Design the side wall of a small keepsake box, which also carries one end of the lid's hinge. Datum: its lower edge, x to the rear from mid-box.

- Base: 3 mm thick, from x = -50.5 to +52.5, with slots 19.6 x 3.2 mm at x = ±20.5.
- End walls: 3 mm thick, 26.5 mm high, at x = ±45.5, with upward notches 3.2 mm wide ending 12.95 mm up. This wall drops over them and is glued.
- Lid: shut, it lies level on the walls, 26.5 mm up. It turns about x = 50, 28.25 mm up, on a pivot 3.6 mm wide and 3 mm thick, in one with the lid. Its full-width part sweeps round from 12 mm outward.

With the box held up open, the lid hangs against this wall's rear end. A push on it then presses on that end with about 88 N, 11.5 mm below the axis, and pulls the pivot rearward with 78 N. A finger may push sideways with 30 N, 2.5 mm above the axis. Dry rooms; 600 a year, left and right.

A flat panel has no hand, so one laser-cut outline in 3 mm plywood serves both sides.

The pivot's diagonal is 4.69 mm. A 5 mm hole lets it turn with 0.31 mm of play, and the pivot rests about 0.23 mm below the hole's middle, which brings the lid's underside level with the rim. The hole is closed all round by an ear 9 mm across, well inside the lid's 12 mm sweep.

The rear end leans back 4 degrees from the base's edge and runs into the ear on a tangent, so there is no step where the ear is pulled and the lid leans.

At rim height 5.3 mm of wood is left beside the hole, which a 30 N finger bends to 30 x 4.25 / 8 = 16 MPa. That and the 78 N pull need a test.

Notches 3.2 mm wide and 13.55 mm high open downward and stop 0.6 mm clear of the end walls', so the wall seats on the base. Two tabs, 19 x 3 mm, end flush underneath.

The part in CadQuery (millimetres):

```python
"""Side wall. Left and right, notched from below. Lies flat, with the ear toward +x."""

from math import atan, degrees, hypot, sqrt
import cadquery as cq

SHEET = 3  # set to the measured thickness of each lot
FIT = 0.2  # across slots and notches, filled with glue
END_PLAY = 0.6  # along the slots, and between the notches' ends, so that every wall seats on the base
INSIDE = 88
WALL_H = 26.5
LEDGE = 3.5  # the base and the wall ends stand out past the walls
REAR_LEDGE = 5.5  # wider, under the ears
WALL_R = 5
SIDE_TAB, SIDE_TAB_PITCH = 19, 41  # tabs end flush with the underside
EAR_D = 9
EAR_HOLE = 5
AXIS_RISE = 1.75  # above the rim, so that the shut lid lies level with its pivots at the bottom of their holes
AXIS_BACK = 3  # behind the back wall
NOTCH = (WALL_H + END_PLAY) / 2
WALL_PITCH = INSIDE + SHEET
OUTSIDE = INSIDE + 2 * SHEET
FRONT_Y = -OUTSIDE / 2 - LEDGE
REAR_Y = OUTSIDE / 2 + REAR_LEDGE
EAR_R = EAR_D / 2
AXIS_Y = OUTSIDE / 2 + AXIS_BACK
AXIS_H = WALL_H + AXIS_RISE
REAR_END = sqrt(hypot(REAR_Y - AXIS_Y, AXIS_H) ** 2 - EAR_R ** 2)
RAKE = degrees(atan(EAR_R / REAR_END) - atan((REAR_Y - AXIS_Y) / AXIS_H))

wall = (
    cq.Workplane("XY")
    .moveTo(AXIS_Y - EAR_R, AXIS_H)
    .lineTo(AXIS_Y - EAR_R, WALL_H)
    .lineTo(FRONT_Y, WALL_H)
    .lineTo(FRONT_Y, 0)
    .lineTo(REAR_Y, 0)
    .polarLine(REAR_END, 90 - RAKE)
    .threePointArc((AXIS_Y, AXIS_H + EAR_R), (AXIS_Y - EAR_R, AXIS_H))  # the ear
    .close()
    .moveTo(AXIS_Y, AXIS_H)
    .circle(EAR_HOLE / 2)
    .extrude(SHEET / 2, both=True)
    .edges("|Z").edges("<X").edges(">Y")
    .fillet(WALL_R)
)

tabs = (
    cq.Workplane("XY", origin=(0, -SHEET / 2, 0))
    .rarray(SIDE_TAB_PITCH, 1, 2, 1)
    .rect(SIDE_TAB, SHEET)
    .extrude(SHEET / 2, both=True)
)

notches = (
    cq.Workplane("XY", origin=(0, NOTCH / 2, 0))
    .rarray(WALL_PITCH, 1, 2, 1)
    .rect(SHEET + FIT, NOTCH)
    .extrude(SHEET, both=True)
)

result = wall.union(tabs).cut(notches)
```
